The outer pivot of a robot's counterbalancer needs a support that comes off, since the drum is set in before it; 1,500 are needed a year. Seen from the pivot's axis, with x toward the pull, a machined ledge 48 mm wide lies 137 mm below, its outer 36 mm for the support, with screw holes for M12 at x = -48, 85 and 120, a cross key 16 wide standing 5 mm proud at x = 47 and an 8 mm locating pin at x = -75; the bearing is a spherical roller type, 62 outside and 25 wide, pushed in with its pin from the outer side. It takes up to 25 kN, between 3° downward and 27° upward, 26° at full pull, and on the inner side a swinging boss passes within 6 mm, up to 40 mm from the axis.

The pull acts 137 mm above the ledge and also lifts, so the block wants a long foot ahead of the bearing. I draw it as a triangle: 295 mm of foot, from x = -97 to 198, with a straight back up to the bearing. About the toe, 25 kN at 26° makes some 5,300 N m, and the rear screw sees about 16 kN of it.

The forward push, 22.5 kN, goes into the cross key and not the screws: over 36 by 5 mm that is 125 MPa, which ductile iron bears. It is sand-cast, 36 thick like its seat on the ledge, with its foot milled and M12 threads 24 deep.

The seat is bored from the outer side as a push fit, against a 3 mm lip, with a snap-ring groove outside the bearing. Low on the inner face, clear of the boss, a pad gives the vise a grip. A flat on top is tapped M12.

CAD program (FreeCAD, mm):

```python
"""Bearing block."""

import math
import FreeCAD as App
import Part
from FreeCAD import Vector

STOCK = 3
DRAFT = 1.5
LEAD_IN = 0.5
PUSH = 0.03
PITCH = {3: 0.5, 4: 0.7, 5: 0.8, 6: 1, 8: 1.25, 10: 1.5, 12: 1.75, 16: 2, 20: 2.5, 24: 3}
TAP_DRILL = {3: 2.5, 4: 3.3, 5: 4.2, 6: 5, 8: 6.8, 10: 8.5, 12: 10.2, 16: 14, 20: 17.5, 24: 21}
DOWEL_D = 8
DOWEL_SUNK = 12
DOWEL_PLAY = 0.03
TRUNNION_AT = (-327, 297)
BLOCK_SEAT, BLOCK_THICK = 160, 36
BLOCK_SPOTS = [-48, 85, 120]  # from the trunnion
BLOCK_KEY = (16, BLOCK_THICK, 10)
BLOCK_KEY_X = 47
DOWEL_X = -75
TRUNNION_OUTSIDE, TRUNNION_WIDTH = 62, 25
TRUNNION_SEAT = TRUNNION_OUTSIDE + PUSH  # G7
BLOCK_FOOT = BLOCK_SEAT - TRUNNION_AT[1]
BLOCK_TOP, BLOCK_LIP = 90, 3
BLOCK_PAD = (110, 80, 10)  # on its inner face, for the vise
BLOCK_BORE = 55
GROOVE_D, GROOVE_SLOT = 63.2, 1.6
BLOCK_SIDE = [(-97, BLOCK_FOOT - STOCK, 0), (198, BLOCK_FOOT - STOCK, 0), (198, BLOCK_FOOT + 3, 0), (10, BLOCK_TOP, 14), (-47, BLOCK_TOP, 14)]
BLOCK_KEYWAY = (BLOCK_KEY[0] + PUSH, BLOCK_KEY[2] / 2 + 0.3)
EYE_BOLT_FACE = Vector(-18, BLOCK_TOP - 2, BLOCK_THICK / 2)


def outline(points, z=0.0, inset=0.0):
    """A wire through counterclockwise corners (x, y, radius), moved inward by inset."""
    ends = []
    for k, (x, y, radius) in enumerate(points):
        corner = Vector(x, y, 0)
        before = Vector(points[k - 1][0], points[k - 1][1], 0)
        after = Vector(points[(k + 1) % len(points)][0], points[(k + 1) % len(points)][1], 0)
        a = (corner - before).normalize()
        b = (after - corner).normalize()
        inward = Vector(-a.y - b.y, a.x + b.x, 0)
        turn = a.dot(b)
        p = corner + inward * (inset / (1 + turn)) + Vector(0, 0, z)
        if radius:
            r = radius - inset
            run = r * math.sqrt((1 - turn) / (1 + turn))
            centre = p + inward * (r / (1 + turn))
            middle = centre - inward * (r / inward.Length)
            ends.append((p - a * run, middle, p + b * run))
        else:
            ends.append((p,))
    edges = []
    for k, corner in enumerate(ends):
        if len(corner) == 3:
            edges.append(Part.Arc(*corner).toShape())
        edges.append(Part.LineSegment(corner[-1], ends[(k + 1) % len(ends)][0]).toShape())
    return Part.Wire(edges)


def prism(points, height, taper):
    """Extrudes a list of corners from z = 0, narrowing by the taper."""
    inset = abs(height) * math.tan(math.radians(taper))
    return Part.makeLoft([outline(points), outline(points, height, inset)], True, True)


def ream_drill(d):
    return round(d - (0.2 if d <= 13 else 0.5), 1)


def tapped(spot, direction, d, depth):
    """A blind thread and its tap drill."""
    return [Part.makeCylinder(d / 2, depth, spot, direction),
            Part.makeCylinder(TAP_DRILL[d] / 2, depth + 2 * PITCH[d], spot, direction)]


def reamed(spot, direction, d, depth):
    return [Part.makeCylinder(d / 2, depth, spot, direction),
            Part.makeCylinder(ream_drill(d) / 2, depth + 1, spot, direction)]


def block_casting():
    body = prism(BLOCK_SIDE, BLOCK_THICK, DRAFT)
    rim = [e for e in body.Edges
           if e.CenterOfMass.z > BLOCK_THICK - 0.001 and e.CenterOfMass.y > BLOCK_FOOT + 10]
    body = body.makeFillet(3, rim)
    x, y0 = BLOCK_PAD[0] / 2, BLOCK_FOOT + 4
    y1 = y0 + BLOCK_PAD[1]
    pad = prism([(-x, y0, 6), (x, y0, 6), (x, y1, 6), (-x, y1, 6)], -BLOCK_PAD[2], DRAFT)
    return body.fuse(pad).removeSplitter()


block = block_casting()

# Foot and keyway
block = block.cut(Part.makeBox(600, 10, 100, Vector(-300, BLOCK_FOOT - 10, -50)))
width, depth = BLOCK_KEYWAY
block = block.cut(Part.makeBox(width, depth + 1, 2 * BLOCK_THICK,
                               Vector(BLOCK_KEY_X - width / 2, BLOCK_FOOT - 1, -BLOCK_THICK / 2)))

# Bearing seat with its lead-in, bore and ring groove
r = TRUNNION_SEAT / 2
block = block.cut(Part.makeCylinder(r, BLOCK_THICK - BLOCK_LIP, Vector(0, 0, BLOCK_LIP)))
block = block.cut(Part.makeCone(r, r + LEAD_IN, LEAD_IN, Vector(0, 0, BLOCK_THICK - LEAD_IN)))
block = block.cut(Part.makeCylinder(BLOCK_BORE / 2, BLOCK_LIP))
block = block.cut(Part.makeCylinder(GROOVE_D / 2, GROOVE_SLOT, Vector(0, 0, BLOCK_LIP + TRUNNION_WIDTH)))

# Eye bolt face
block = block.cut(Part.makeCylinder(60, STOCK, EYE_BOLT_FACE, Vector(0, 1, 0)))

# Holes
tools = []
for x in BLOCK_SPOTS:
    tools += tapped(Vector(x, BLOCK_FOOT, BLOCK_THICK / 2), Vector(0, 1, 0), 12, 24)
tools += reamed(Vector(DOWEL_X, BLOCK_FOOT, BLOCK_THICK / 2), Vector(0, 1, 0), DOWEL_D + DOWEL_PLAY, DOWEL_SUNK + 1)
tools += tapped(EYE_BOLT_FACE, Vector(0, -1, 0), 12, 24)
for tool in tools:
    block = block.cut(tool)

result = block.removeSplitter()
Part.show(result)
```
